The therapist's hand controller needs a place to park on top of the exoskeleton's torso, readable from behind, where it can be pressed in and pulled out with one hand.

Take as datum the midpoint between two M4 threads, 40 mm apart sideways, in the torso's flat top.

The controller lies crosswise, with its centre 50 mm behind the datum and 20 above, and its face tilted 45 degrees up and back. It is 196 mm long and 26 thick. At mid-length its waist is 52.3 mm wide, from 26.8 above its centre line to 25.5 below. At mid-length each flank has a round groove 18 mm long and 3.3 mm across, 10 mm up from the back face, centred 27.6 above and 26.4 below that line.

A stop button's head begins 15 mm ahead of the datum and must stay free. Keys are pressed firmly while it is parked; seen from behind, they lie 39 to 80 mm to the right of the controller's middle. It is used indoors, many times a day; 100 a year.

Parking with one hand calls for a snap fit, and the 45 degree tilt calls for an angled bracket. Printed nylon makes both as one piece and is tough enough for fingers that spring daily.

The foot is 56 mm wide and 4 thick at the two M4 screws, and starts 6 mm ahead of them, clear of the stop button. It runs back into a thick web under the controller. A bar 170 mm long, 36 wide and 8 thick supports the controller's back and lies under every key. If it ended 45 mm from the middle, the outermost key would lie 80 - 45 = 35 mm beyond its end, and a press there would pull at the beads with 35 / 45 = 0.8 of its force. The beads let go at some 10 to 25 N, so a firm press of 20 N, which is 16 N at the beads, could tip the controller out. From the web's side to that key the bar stands free for 80 - 28 = 52 mm. At a modulus of some 1700 MPa, 20 N there bends it by 20 × 52³ / (3 × 1700 × 36 × 8³ / 12) = 0.36 mm, which leaves the beads in their grooves; a bar 3 mm thick would give by 7 mm.

Two fingers, 16 mm wide and 1.6 thick, grip the waist. Each carries a 3 mm round bead that drops into the groove. The beads stand about 0.65 mm inside the controller's flanks, 10 mm up the finger, so the strain on entry is 1.5 × 1.6 × 0.65 / 10² = 1.6%, which nylon takes repeatedly. Once the beads are home, the fingers are relaxed.

The part in FreeCAD (millimetres):

```python
"""Cradle: a sprung clip on a foot. The origin is the parked controller's centre; X runs along the controller, Y up its face and Z out of the face.
The brief's datum lies at Y 21.2, Z -49.5; in the torso's coordinates, which from_case converts, it lies at Y 186 (back), Z 520 (up)."""

import math
import FreeCAD as App
import Part
from FreeCAD import Vector

X = Vector(1, 0, 0)
CASE_BACK = 192
CASE_TOP = 512
REAR_T = 4
LID_T = 8
REAR = CASE_BACK + REAR_T
CONTROLLER_AT = (0, 236, 540)
CONTROLLER_TILT = 45
CONTROLLER_HALF = 13
CRADLE_HOLES = [(-20, 186), (20, 186)]
CRADLE_BEADS = [(27.6, -3), (-26.4, -3)]
CLEARANCE = {3: 3.4, 4: 4.5, 5: 5.5, 6: 6.6, 8: 9}


def polar(radius, degrees):
    return radius * math.cos(math.radians(degrees)), radius * math.sin(math.radians(degrees))


def turned(x, y, degrees):
    c, s = polar(1, degrees)
    return x * c - y * s, x * s + y * c


def outline(*corners):
    """A face through corners (y, z), rounded where they are (y, z, radius)."""
    points, runs = [Vector(0, c[0], c[1]) for c in corners], []
    for k, (corner, here) in enumerate(zip(corners, points)):
        if len(corner) == 2 or not corner[2]:
            runs.append([here])
            continue
        back = (points[k - 1] - here).normalize()
        ahead = (points[(k + 1) % len(points)] - here).normalize()
        half = back.getAngle(ahead) / 2
        reach, inset = corner[2] / math.tan(half), corner[2] / math.sin(half) - corner[2]
        runs.append([here + back * reach, here + (back + ahead).normalize() * inset, here + ahead * reach])
    edges = []
    for run, following in zip(runs, runs[1:] + runs[:1]):
        if len(run) == 3:
            edges.append(Part.Arc(*run).toShape())
        if (following[0] - run[-1]).Length > 1e-6:
            edges.append(Part.LineSegment(run[-1], following[0]).toShape())
    return Part.Face(Part.Wire(edges))


def rect(y0, z0, y1, z1, radius=0):
    return outline((y0, z0, radius), (y1, z0, radius), (y1, z1, radius), (y0, z1, radius))


def pad(face, start, end):
    """Extrudes a face between two places on the X axis."""
    return face.translated(X * start).extrude(X * (end - start))


def from_case(y, z):
    return turned(CONTROLLER_AT[1] - y, z - CONTROLLER_AT[2], -CONTROLLER_TILT)


top, floor = CASE_TOP + LID_T, -CONTROLLER_HALF
foot = pad(outline(from_case(180, top), from_case(REAR + 8, top), (-8, floor - 2), (8, floor - 2), (*from_case(REAR + 2, top + 4), 4), from_case(180, top + 4)), -28, 28)
clip = pad(rect(-27.5, floor - 3, 28.6, -1, 0.7), -8, 8)
bar = Part.makeBox(170, 36, 8, Vector(-85, -18, floor - 8))  # the bar reaches under the outermost key, 80 from the middle
cradle = foot.fuse([clip, bar]).removeSplitter()
cradle = cradle.cut(pad(rect(-25.9, floor, 27, CONTROLLER_HALF, 1), -50, 50))

beads = [Part.makeCylinder(1.5, 16, Vector(-8, y, z), X) for y, z in CRADLE_BEADS]
cradle = cradle.fuse(beads).removeSplitter()

down = Vector(0, *from_case(0, 0)) - Vector(0, *from_case(0, 1))
holes = [Part.makeCylinder(CLEARANCE[4] / 2, 4, Vector(x, *from_case(y, top + 4)), down) for x, y in CRADLE_HOLES]
cradle = cradle.cut(holes).removeSplitter()

result = cradle
Part.show(result)
```
